Four of these hold the two standing wheel axles of a garden cart under its side rails, so 120,000 are needed a year. Take the axle's centre line and the vertical plane through the rail's centre as datums. The axle is a 20 mm round bar. The rail is a 32 mm steel tube that crosses it at right angles, with its centre 29 mm above the axle's. The wheel's inner washer, 37 mm across with a 21 mm hole, bears on the outer end, which must lie 31 mm outboard of the rail's centre. A wheel can bring 300 N on a bump, 78 mm outboard of the rail's centre. The axle must neither turn nor rattle, and must slide in after painting.

A piece of square steel tube does this with one saw cut at each end. Its flat top lies against the round rail and leaves a groove on both sides for the weld, and its flat underside is easy to tap.

The tube is 27 mm square with a 3 mm wall. That leaves a 21 mm opening, so the 20 mm axle slides in with room for paint, and it puts the roof exactly on top of the axle. An M6 screw from below, at mid-length, clamps the axle against the roof and stops it turning and rattling. The 3 mm wall gives the screw three threads.

At 48 mm long, the sleeve reaches from 17 mm inboard of the rail's centre to the washer, so it spans the rail's whole width.

CAD program (FreeCAD, mm):

```python
"""Axle sleeve.

The origin is the middle of the inboard end, 17 mm inboard of the rail's centre
and 0.5 mm below the axle's centre line. Z points outboard and X points down.
"""

import FreeCAD as App
import Part
from FreeCAD import Vector

SLEEVE_W, SLEEVE_WALL, SLEEVE_CORNER, SLEEVE_L = 27, 3, 5, 48
AXLE_SCREW_D = 6


def rounded_bar(width, radius):
    """Square bar as long as the sleeve, with its long edges rounded."""
    bar = Part.makeBox(width, width, SLEEVE_L, Vector(-width / 2, -width / 2, 0))
    long_edges = [e for e in bar.Edges if e.BoundBox.ZLength > SLEEVE_L / 2]
    return bar.makeFillet(radius, long_edges)


bore_w = SLEEVE_W - 2 * SLEEVE_WALL
bore = rounded_bar(bore_w, SLEEVE_CORNER - SLEEVE_WALL)

axle_screw = Part.makeCylinder(
    AXLE_SCREW_D / 2,
    2 * SLEEVE_WALL,
    Vector(SLEEVE_W / 2, 0, SLEEVE_L / 2),
    Vector(-1, 0, 0),
)

sleeve = rounded_bar(SLEEVE_W, SLEEVE_CORNER).cut(bore).cut(axle_screw)

result = sleeve
Part.show(result)
```
